- This piece closes the rear of a servo motor's housing, holds the rear bearing and carries the encoder.
- Measure from the housing's rear end, backward positive, on the shaft axis.
- Housing: bore 55 H7, 60 mm square outside with corners cut back. Eight M3 threads on a 62 mm circle, at 30° and 60° from horizontal, repeated every 90°.
- Bearing 30 x 9 from −4 to 5, free to slide, with 1.5 mm behind it for a wave spring of 40 N. It carries 70 N radial.
- Encoder cover: bore 53 H8, mouth at 3.5.
- Encoder bracket: flat at 11.5, on two M2.5 screws 21.7 mm either side of the axis, horizontally. The shaft, 10 mm in the bearing and 8 mm from 6 on, passes through.
- A winding socket, 11.5 mm wide and centred 1.5 mm left of the axis seen from behind, reaches −4.4 at 16.4 to 25.4 above the axis and may sit 0.6 mm further back.
- Both joints to IP65, about 100 °C. 20,000 a year.

Two sealed joints, a bearing seat and two encoder supports must share one axis. One A380 die casting carries them all, and turning finishes the fits from both sides.

The band is 3.5 mm thick, which sets the cover's position. A 4 mm spigot on each side centres housing and cover, each with a groove for a 1 mm O-ring. A 3 mm web joins them to a 35 mm hub, which leaves 2.5 mm around the bearing. The pocket ends at 6.5, so the spring has its 1.5 mm, and a 2 mm floor behind it takes the 40 N.

Two bosses of 6.5 mm rise to 11.5 and are faced together, so the bracket lies flat.

A cast relief 0.4 mm deep crosses the noses of hub and spigot. It leaves 0.8 mm to the winding socket, more than its 0.6 mm of movement. It runs right across, so the shield fits either way up.

CAD program (build123d, mm):

```python
"""Rear shield."""

from functools import cache
from math import cos, radians, sin, sqrt, tan
from build123d import *

FRAME = 60
FLAT = 39                       # each side, between the corner grooves
EDGE_R, GROOVE_R = 2, 1
FLANGE_L = 11
HOUSING_L = 81
BAND_T = 3.5
HOUSING_AT = FLANGE_L
SHIELD_AT = HOUSING_AT + HOUSING_L
SCREW_PCD = 62                  # two pinwheels of four M3 screws
TIE_ANGLE, COVER_ANGLE = 60, 30
STOCK = 0.5                     # on the machined faces of the die castings
CAST_DRAFT = 1.5
CORE_DRAFT = 3
CAST_R = 0.8                    # inside corners of the castings
LEAD_IN = 0.5
TAP_DRILL = {2.5: 2.05, 3: 2.5, 4: 3.3}
CLEAR = {2.5: 2.9, 3: 3.4}
DRILL_POINT = 140
SPIGOT_D, REAR_SPIGOT_D, SPIGOT_L, SPIGOT_PLAY = 53, 55, 4, 0.03
RING_GROOVE_W = 1.5
RING_GROOVE_DEPTH = 0.76
RING_GROOVE_AT = 1.2
REAR_OD = 30
REAR_W = 9
REAR_AT = 88
REAR_PLAY = 0.02
WAVE_ROOM = 1.5
SPIGOT_WALL = 2.3
WEB_T, REAR_HUB_D, HUB_FLOOR_T, HUB_HOLE = 3, 35, 2, 16
BOSS_D, BOSS_OUT, BOSS_TOP, BOSS_TAP, BOSS_DRILL = 6.5, 21.7, 11.5, 5.5, 7.5
HEADER_RELIEF_W, HEADER_RELIEF_DEPTH = 17, 0.4                  # in the rear shield


def polar(radius, angle):
    return radius * cos(radians(angle)), radius * sin(radians(angle))


def pinwheel(angle):
    return [polar(SCREW_PCD / 2, angle + 90 * k) for k in range(4)]


def outline(corners, plane=Plane.XY):
    """A polygon through (x, y) or (x, y, radius) corners."""
    with BuildSketch(plane) as sketch:
        Polygon(*[c[:2] for c in corners], align=None)
        for x, y, radius in (c for c in corners if len(c) == 3):
            fillet(sketch.vertices().sort_by_distance((x, y, 0))[0], radius)
    return sketch.sketch


def half_section(points):
    """The (radius, z) section of something round."""
    return outline(points, Plane.XZ)


def body_corners():
    """The section of the whole body: a square with a groove along each corner."""
    side, wall = FRAME / 2, FLAT / 2
    floor = side * sqrt(2) - wall
    quarter = [(side, wall, EDGE_R), (floor, wall, GROOVE_R), (wall, floor, GROOVE_R), (wall, side, EDGE_R)]
    return [(x * c - y * s, x * s + y * c, r) for c, s in ((1, 0), (0, 1), (-1, 0), (0, -1)) for x, y, r in quarter]


def spigot_line(d, root, way):
    """A spigot's outside from its root to its tip, with the O-ring groove and the lead-in."""
    r, floor = (d - SPIGOT_PLAY) / 2, d / 2 - RING_GROOVE_DEPTH
    near, far = RING_GROOVE_AT, RING_GROOVE_AT + RING_GROOVE_W
    line = [(r, 0), (r, near), (floor, near), (floor, far), (r, far), (r, SPIGOT_L - LEAD_IN), (r - LEAD_IN, SPIGOT_L)]
    return [(x, root + way * z) for x, z in line]


def blind_thread(size, tapped, drilled):
    """The section of a blind tapped hole that goes down from z = 0."""
    core = TAP_DRILL[size] / 2
    point = core / tan(radians(DRILL_POINT / 2))
    return [(0, 0), (size / 2, 0), (size / 2, -tapped), (core, -tapped), (core, -drilled), (0, -drilled - point)]


def thread_bore(size, tapped, drilled):
    with BuildPart() as bore:
        revolve(half_section(blind_thread(size, tapped, drilled)), Axis.Z)
    return bore.part


def slope(angle, length):
    return length * tan(radians(angle))


POCKET_END = REAR_AT + REAR_W + WAVE_ROOM - SHIELD_AT
HUB_END = POCKET_END + HUB_FLOOR_T
BOSS_PLACES = [(-BOSS_OUT, 0), (BOSS_OUT, 0)]


def shield_casting():
    front, back = -SPIGOT_L - STOCK, BAND_T + SPIGOT_L
    big, small, hub = REAR_SPIGOT_D / 2 + STOCK, SPIGOT_D / 2 + STOCK, REAR_HUB_D / 2
    big_in, small_in = REAR_SPIGOT_D / 2 - SPIGOT_WALL, SPIGOT_D / 2 - SPIGOT_WALL
    web, seat, lean = BAND_T - WEB_T, REAR_OD / 2 - STOCK, slope(CORE_DRAFT, SPIGOT_L + 2 * STOCK)
    flank = [(HEADER_RELIEF_W / 2 + lean, front - SPIGOT_L), (HEADER_RELIEF_W / 2, HEADER_RELIEF_DEPTH - SPIGOT_L, CAST_R)]
    relief = outline(flank + [(-x, *rest) for x, *rest in flank[::-1]], Plane.XZ)
    with BuildPart() as casting:
        extrude(outline(body_corners(), Plane.XY.offset(-STOCK)), BAND_T + 2 * STOCK, dir=(0, 0, 1), taper=CAST_DRAFT)
        with BuildSketch(Plane.XY.offset(-STOCK)):
            Circle(big_in + 1)
        extrude(amount=BAND_T + 2 * STOCK, mode=Mode.SUBTRACT)
        # both spigots, the web and the bearing hub
        revolve(half_section([
            (seat + 0.2, front), (hub, front), (hub + lean, web, CAST_R), (big_in - lean, web, CAST_R), (big_in, front), (big - 0.1, front),
            (big + 0.1, -STOCK), (small + 0.1, BAND_T + STOCK), (small - 0.1, back), (small_in, back), (small_in - lean, BAND_T, CAST_R),
            (hub + lean, BAND_T, CAST_R), (hub, HUB_END, 1), (HUB_HOLE / 2 + 0.2, HUB_END), (HUB_HOLE / 2, POCKET_END - STOCK),
            (seat - 0.3, POCKET_END - STOCK, CAST_R)]), Axis.Z)
        # a relief across the noses of hub and spigot clears the winding's header, either way up
        extrude(relief, FRAME / 2, both=True, mode=Mode.SUBTRACT)
        # bosses for the encoder's bracket
        with BuildSketch(Plane.XY.offset(BOSS_TOP + STOCK)):
            with PolarLocations(BOSS_OUT - 1, 2):
                SlotCenterToCenter(2, BOSS_D)
        extrude(amount=BAND_T - BOSS_TOP - STOCK - 1, taper=-CORE_DRAFT)
    return casting.part


@cache
def make_rear_shield():
    seat, far, rim = (REAR_OD + REAR_PLAY) / 2, FRAME, (SPIGOT_D - SPIGOT_PLAY) / 2 - LEAD_IN
    casting, tapped = shield_casting(), thread_bore(2.5, BOSS_TAP, BOSS_DRILL)
    with BuildPart() as shield:
        add(casting)
        # turned: both faces and spigots, the bearing pocket and the tops of the bosses
        revolve(half_section([
            (0, POCKET_END), (seat, POCKET_END), (seat, LEAD_IN - SPIGOT_L), (seat + LEAD_IN, -SPIGOT_L),
            *spigot_line(REAR_SPIGOT_D, 0, -1)[::-1], (far, 0), (far, BAND_T), *spigot_line(SPIGOT_D, BAND_T, 1),
            (rim, BOSS_TOP), (0, BOSS_TOP)]), Axis.Z, mode=Mode.INTERSECT)
        with Locations(*pinwheel(TIE_ANGLE), *pinwheel(COVER_ANGLE)):
            Hole(CLEAR[3] / 2)
        with Locations(*[(x, y, BOSS_TOP) for x, y in BOSS_PLACES]):
            add(tapped, mode=Mode.SUBTRACT)
    return shield.part


result = make_rear_shield()
```
